This piece joins a sliding unwind carriage to its linear guides. Each sole rests on two size 30 flange blocks, 420 mm apart, on parallel rails that run across the line between them. Each block has four M10 threads, 52 mm apart along the rail and 72 mm across it, 18 mm deep. A box girder 300 mm wide lies over the sole, centred between the blocks, and is joined to it. A film roll overhanging to the rear loads the rear block with up to 11 kN downward and lifts the front one with about 4 kN. The sole's inner edge, 80 mm from the blocks' middle, also meets a fixed stop at the end of the carriage's travel. A machine has two soles, which makes 120 a year.

The blocks stand outside the girder, so the sole works as a short bracket at each end. From the block's middle to the girder's wall there are 60 mm, and 11 kN there makes 660 Nm. A plate 160 mm wide and 20 mm thick takes that with 62 MPa.

At 530 mm long it covers both blocks. Eight 11 mm holes take M10 × 35 screws from above, which reach 15 mm into the blocks. The nearest screw heads clear the girder by 16 mm, so a key gets in. The 160 mm width puts the inner edge where the stop expects it.

S235 is right for welding to the girder. The plate is laser-cut with stock on its underside. Welding would warp a finished seat and the blocks would then bind, so both soles are milled level and drilled in one set-up, after the carriage has been welded and stress-relieved.

The model, in build123d:

```python
"""Carriage sole."""

from functools import cache
from build123d import *

def corners_of(width, height, about=(0, 0)):
    return [(about[0] + a * width / 2, about[1] + b * height / 2) for a in (-1, 1) for b in (-1, 1)]


def row_of(pitch, count, about=0):
    return [about + (k - (count - 1) / 2) * pitch for k in range(count)]


rail_span = 420
block_holes = corners_of(52, 72)
sole_t = 20
sole_w = 160
standing = (Align.CENTER, Align.CENTER, Align.MIN)


def boss(spots, d, z0, z1, plane=Plane.XY, mode=Mode.ADD):
    with Locations(*[plane.location * Pos(u, v, min(z0, z1)) for u, v in spots]):
        Cylinder(d / 2, abs(z1 - z0), align=standing, mode=mode)


def drill(spots, d, z0, z1, plane=Plane.XY):
    boss(spots, d, z0, z1, plane, Mode.SUBTRACT)


@cache
def make_carriage_sole():  # flange block 30 table
    with BuildPart() as part:
        Box(sole_w, rail_span + 110, sole_t, align=standing)
        drill([(u, v + y) for y in row_of(rail_span, 2) for u, v in block_holes], 11, 0, sole_t)
    return part.part


result = make_carriage_sole()
```
